This shaft carries a handwheel's torque, 2.1 N m at most, through a cabinet wall to a gearbox inside. Distances are from the wall's outer face. A 12 mm spherical bearing, its inner ring 10 mm wide, sits from 0 to 10 outside. The wheel's hub spans 17 to 35, with a 12 mm bore and a keyway for a 4 x 4 x 14 key. Between 14 and 17 lies a ring-shaped spring of 14.6 mm bore that pushes the wheel outwards with 70 N; the bearing's inner ring must take that. The spring rests on a washer of 14.25 mm bore and 20 mm outside, which lies loose from 12.5 to 14 in a 20.4 mm recess of the bearing's housing; behind it, from 10.5 to 12.5, the housing's hole is 15 mm, and the wall's is 20 mm. Inside, a hexagon socket, 10.2 across flats and 15 deep, opens at 127.5. The wall is welded sheet and may put the bearing 2 mm off the socket's axis and 2 mm in or out. The shaft must go in and out from outside with the bearing on it. Build 60 a year.

The wall cannot be trusted for alignment, so the inner end plugs in loosely. It has a 10 mm hexagon, 15 mm long, that stands 12 mm in the socket. It has 0.2 mm of play to lean in and 3 mm to move in or out.

The shaft is 174 mm long, turned from C45 and oiled.

- The shank is 11.8 mm. It holds the hexagon's 11.5 mm corners and passes the 12 mm bearing freely.
- The journal is 12 mm. A groove 9 mm in diameter, at the bearing's inner end, takes a clip that carries the 70 N. This is the weakest section: 16 x 2,100 / (π x 9³) = 15 MPa.
- A 14 mm land next to the wheel centres the spring and gives the hub its shoulder.
- The wheel's seat ends 0.5 mm short of the hub, so that an M5 end screw with a washer draws the hub home on the land.

The part in build123d (millimetres):

```python
"""Cross shaft. From its tip: hexagon, shank, the journal with its clip's groove, the land, and the wheel's seat.

The tip is at z = 0 and the wall's outer face at z = 139.5; sizes whose names end in _X count from the cabinet's middle.
"""

from build123d import *

LEAD_IN = 0.5
PITCH = {3: 0.5, 4: 0.7, 5: 0.8, 6: 1.0, 8: 1.25, 10: 1.5}  # ISO 261
CORE = {3: 2.5, 4: 3.3, 5: 4.2, 6: 5.0, 8: 6.8, 10: 8.5}
KEYWAY = {3: (1.8, 1.4), 4: (2.5, 1.8), 5: (3.0, 2.3)}  # DIN 6885: depth in the shaft and in the hub
CAB_W = 425
WALL_X = CAB_W / 2
SHAFT_D = 12
GEAR_BACK = 30
B6001 = (12, 17.1, 28, 8)
B6801 = (12, 14.8, 21, 5)
SCREW_END_THREAD = 11
BLOCK_X = 52
BLOCK_T = 24
BLOCK_FACE = BLOCK_X - BLOCK_T / 2
COLLAR_L = BLOCK_FACE - GEAR_BACK
TAIL_BEARING_X = BLOCK_FACE + B6001[3] + COLLAR_L
DRAW = 0.5
CUP_X = TAIL_BEARING_X + B6801[3]
CUP_L = 22
HEX = 10
HEX_L = 15
HEX_IN = 12
BOSS_L = 14
WHEEL_HUB = 18
DRAG_SPRING = (14.6, 19, 3)
WHEEL_X = WALL_X + BOSS_L + DRAG_SPRING[2]
WHEEL_KEY = (4, 14)
WHEEL_KEY_AT = 9
LAND_D, LAND_L, SHANK_D, JOURNAL_L = 14, 6, 11.8, 16  # the land centres the drag spring and stops the wheel
CLIP, CLIP_GROOVE = (9, 18.5, 1.1), 1.15  # DIN 6799
SHAFT_X = CUP_X + CUP_L - HEX_IN
SHAFT_L = WHEEL_X + WHEEL_HUB - DRAW - SHAFT_X
HANG = (Align.CENTER, Align.CENTER, Align.MAX)
UP = (0, 0, 1)
DOWN = (0, 0, -1)
RIGHT = (1, 0, 0)


def at(x=0, y=0, z=0, way=UP):
    """A place whose z axis points that way."""
    return Location(Plane((x, y, z), x_dir=(0, way[0], 0) if way[0] else (1, 0, 0), z_dir=way))


def outline(points, plane=Plane.XZ):
    with BuildSketch(plane) as sketch:
        with BuildLine():
            Polyline(*points, close=True)
        make_face()
    return sketch.sketch


def bore(d, depth, lead_in=0):
    Cylinder(d / 2, depth, align=HANG, mode=Mode.SUBTRACT)
    if lead_in:
        Cone(d / 2, d / 2 + lead_in, lead_in, align=HANG, mode=Mode.SUBTRACT)


def tapped(d, depth):
    """A blind thread; the tap drill goes three pitches further."""
    bore(d, depth)
    bore(CORE[d], depth + 3 * PITCH[d])


def key_seat(d, key, z):
    """A closed keyway on the +x side of a shaft along z."""
    with BuildSketch(Plane((d / 2 - KEYWAY[key[0]][0], 0, z), x_dir=UP, z_dir=RIGHT)) as seat:
        SlotOverall(key[1], key[0])
    extrude(seat.sketch, key[0], mode=Mode.SUBTRACT)


def make_ring(inside, outside, width):
    with BuildPart() as part:
        with BuildSketch():
            Circle(outside / 2)
            Circle(inside / 2, mode=Mode.SUBTRACT)
        extrude(amount=width)
    return part.part


shank_r, r, land, tip = SHANK_D / 2, SHAFT_D / 2, LAND_D / 2, HEX / 2 - LEAD_IN
wheel = WHEEL_X - SHAFT_X
journal = wheel - LAND_L - JOURNAL_L
with BuildPart() as part:
    revolve(outline([(0, 0), (tip, 0), (shank_r, shank_r - tip), (shank_r, journal - LEAD_IN), (r, journal), (r, wheel - LAND_L), (land, wheel - LAND_L),
                     (land, wheel), (r, wheel), (r, SHAFT_L - LEAD_IN), (r - LEAD_IN, SHAFT_L), (0, SHAFT_L)]), Axis.Z)
    with BuildSketch():
        Circle(land)
        RegularPolygon(HEX / 2, 6, major_radius=False, mode=Mode.SUBTRACT)
    extrude(amount=HEX_L, mode=Mode.SUBTRACT)
    with Locations(at(z=WALL_X - SHAFT_X, way=DOWN)):
        add(make_ring(CLIP[0], LAND_D, CLIP_GROOVE), mode=Mode.SUBTRACT)
    with Locations(at(z=SHAFT_L)):
        tapped(5, SCREW_END_THREAD)
    key_seat(SHAFT_D, WHEEL_KEY, wheel + WHEEL_KEY_AT)

result = part.part
```
